Design the outer disc of the drive wheel. It closes the hub and clamps the rim to the reducer that turns it; 600 are needed a year.

The wheel's outer face is the datum. The rim has a recess 156.4 mm across and 8 mm deep, and a 6 mm web behind it with a 100 mm opening. Behind the web lies the reducer's housing, with twelve M5 threads on a 130 mm circle. The housing centres the rim, so the disc carries no wheel load.

Two grease ports in the housing, 55 mm apart about the axis, must be reachable with the disc in place. Nothing may stand out beyond the wheel's face, because it runs flush with the robot's side and scrapes along racks.

The joint passes 150 N·m at most. Dust will pack into the recess, and the disc must still come out without prying.

At a radius of 65 mm, 150 N·m is 2.3 kN of slip force. Twelve M5 screws at about 5 kN each, with a friction of 0.15, hold 9 kN, so clamping alone carries the torque.

The disc fills the recess: 8 mm thick and 156 mm across, 0.2 mm clear all round. Counterbores 5.5 mm deep put the 5 mm screw heads half a millimetre below the face, and 2.5 mm of metal stays under each head.

Dust and that small gap will hold the disc fast. Four M4 threads between the screws therefore take jacking screws, which press on the rim's web. Two M6 holes over the grease ports are closed with grub screws.

I turn it from a slice of 6061-T6 bar, because the rim and both faces are round and flat. The holes follow on the mill, and powder coat protects the face.

The model, in CadQuery:

```python
"""Hub cover."""

import cadquery as cq

CLEAR = {3: 3.4, 4: 4.5, 5: 5.5, 6: 6.6, 8: 9, 10: 11}  # ISO 273 clearance holes
LEAD_IN = 0.5
HUB_COVER_D, HUB_COVER_T, WHEEL_PCD, WHEEL_SCREWS, PLUG_PITCH = 156, 8, 130, 12, 55
COUNTERBORE, HEAD_SINK = 9.5, 5.5  # for M5 cap screws

result = (
    cq.Workplane("XY")
    .circle(HUB_COVER_D / 2)
    .extrude(-HUB_COVER_T)
    .faces(">Z").edges().chamfer(LEAD_IN)
    .faces("<Z").edges().chamfer(1)
    .faces(">Z").workplane(origin=(0, 0, 0))
    .polarArray(WHEEL_PCD / 2, 0, 360, WHEEL_SCREWS)
    .cboreHole(CLEAR[5], COUNTERBORE, HEAD_SINK)
    .faces(">Z").workplane(origin=(0, 0, 0))
    .polarArray(WHEEL_PCD / 2, 15, 360, 4)
    .hole(4)  # M4 for jacking screws
    .faces(">Z").workplane(origin=(0, 0, 0))
    .rarray(PLUG_PITCH, 1, 2, 1)
    .hole(6)  # M6 over the reducer's grease ports
)
```
